A small 230 V pump has its coils in a plastic cup that is filled with 0.25 L of epoxy resin. The cup's mouth faces up and needs a cover, put on before the resin is poured.

- Datum: the pump shaft's axis, at the cup's mouth.
- The mouth is 64.8 mm wide outside and 60.8 inside, centred. Front to back it runs from -64 to +32.4 mm outside, and from -62.5 to +30.4 inside. The inside corners have a radius of 4 mm.
- The cup's front, at -64, is screwed flat against a wall. The cover must not hold it off.
- A round two-core cable, 5 mm thick, leaves upward.
- Coils may reach 130 °C before a fuse opens. The material must not feed a fire.
- Cleaner splashes on the cover.
- 20,000 a year.

The cover closes the mould that the cup forms for its resin, and afterwards it is bonded in. It is injection-moulded in PBT with 30 per cent glass, V0 rated, which stands the coils' heat and puts itself out.

A 2 mm plate covers the mouth. Its front edge stops at -63.8 mm, 0.2 mm behind the cup's mounting face, so the cup seats first. A rib below, 1.2 mm thick and 2.5 mm deep, drops into the mouth with 0.15 mm a side. It places the cover and gives the resin something to grip.

The resin goes in through a 14 mm hole, wide enough for air to come out beside the stream. The cable has its own 5.1 mm hole, 30 mm away, with a 5 mm collar above. The cable is thus guided over 7 mm and can't bend sharply at the plate. The collar tapers by 0.7 degrees for release.

The part in FreeCAD (millimetres):

```python
"""Pump lid."""

from math import radians, tan
import FreeCAD as App
import Part
from FreeCAD import Vector

LEAD_D = 5
DRAFT = 0.7
WALL = 2
PUMP_W = 63
PUMP_H = 92
PUMP_FRONT = -64
CHAMBER_H = 17
SPREAD = (PUMP_H - CHAMBER_H) * tan(radians(DRAFT))  # the motor cup widens so much a side
RIM_W = PUMP_W + 2 * SPREAD
LEAD_HOLE = (-15, 16)
FILL_HOLE = (15, 16)
FILL_D = 14


def rounded_box(width, length, height, r, y, z):
    """A box with rounded upright edges, centred on x = 0 and on y, that stands on z."""
    box = Part.makeBox(width, length, height, Vector(-width / 2, y - length / 2, z))
    return box.makeFillet(r, [e for e in box.Edges if e.BoundBox.ZLength > height / 2])


def pierce(shape, place, d, depth=8):
    return shape.cut(Part.makeCylinder(d / 2, depth, Vector(*place, -depth / 2)))


def boss(d, z, height, xy):
    """A drafted boss that narrows away from z."""
    top_r = d / 2 - height * tan(radians(DRAFT))
    return Part.makeCone(d / 2, top_r, height, Vector(*xy, z))


back = RIM_W / 2
plate = rounded_box(RIM_W, back - PUMP_FRONT - 0.2, WALL, 4, (back + PUMP_FRONT + 0.2) / 2, 0)

lip_w = RIM_W - 2 * WALL - 0.3
lip_l = back - PUMP_FRONT - 2 * WALL + 0.2
lip_y = (back + PUMP_FRONT - 0.5) / 2
lip = rounded_box(lip_w, lip_l, 2.5, 4, lip_y, -2.5)
lip = lip.cut(rounded_box(lip_w - 2 * 1.2, lip_l - 2 * 1.2, 2.5, 4 - 1.2, lip_y, -2.5))

lid = plate.multiFuse([lip, boss(9, WALL, 5, LEAD_HOLE)]).removeSplitter()
lid = pierce(lid, LEAD_HOLE, LEAD_D + 0.1, 20)
lid = pierce(lid, FILL_HOLE, FILL_D)  # the potting resin is poured in here

result = lid
Part.show(result)
```
